This part takes the heat from a processor's lid into eight heat pipes: 450 W, without pause. Take the middle of the lid's top as datum, y along the pipes. The lid is 46 mm in x and 60 mm in y, and is pressed on through thermal paste.

The pipes are copper, 6 mm across, at 6.8 mm pitch about the middle, with their axes at z = 5.5. They run straight for 21 mm each way from the middle, the inner two for 30 mm, and then bend upward. A clamping frame takes their upper halves and meets this part at z = 5.5. Pipes, frame and part are joined in one pass with low-melting solder, which wants 0.05 mm all round each pipe.

Brackets pass at x = ±28.5, and beyond y = ±36 they reach inward. 20,000 a year.

Heat has to spread sideways to eight pipes within a few millimetres, so the plate is copper, milled from flat bar and nickel plated. At 56 x 70 mm it covers the lid with 5 mm to spare all round and stays clear of the brackets.

The half-round grooves are 6.1 mm across, which gives the solder its 0.05 mm a side. They leave 2.45 mm of copper underneath and ribs 0.7 mm wide between them at the top.

Only the middle 44 mm stands to the full 5.5 mm. Beyond it six of the eight pipes bend away, so grooves there would hold only the inner two. The ends drop to a ledge 2.4 mm thick, just under the grooves' floor, which still covers the lid's last 8 mm and leads its heat inward.

Soldering may warp the part, so the contact face is skimmed flat afterwards. That leaves it bare copper.

CAD program (CadQuery, mm):

```python
"""Contact plate."""

import cadquery as cq

plate_w, plate_l, ledge_z = 56, 70, 2.4  # covers the lid of an LGA4677, SP3 or sTR5 processor
pipe_z = 5.5  # plate and frame meet at the pipes' middle
groove_l = 44
pipe_d, pipe_pitch, row_y = 6, 6.8, 39.3
pipes = [(9, 45.5, 18, 15, 3.3), (20.5, row_y, 24, 18, 3.3), (32, row_y, 27.5, 18, 3.5), (43.5, row_y, 29, 18, 1.8)]
solder_gap = 0.1  # on the diameter
seat_d = pipe_d + solder_gap
groove_xs = [(k + 0.5 - len(pipes)) * pipe_pitch for k in range(2 * len(pipes))]

grooves = (
    cq.Workplane("XZ")
    .pushPoints([(x, pipe_z) for x in groove_xs])
    .circle(seat_d / 2)
    .extrude(plate_l / 2, both=True)
)

result = (
    cq.Workplane("XY")
    .box(plate_w, plate_l, ledge_z, centered=(True, True, False))
    .union(cq.Workplane("XY").box(plate_w, groove_l, pipe_z, centered=(True, True, False)))
    .cut(grooves)
)
```
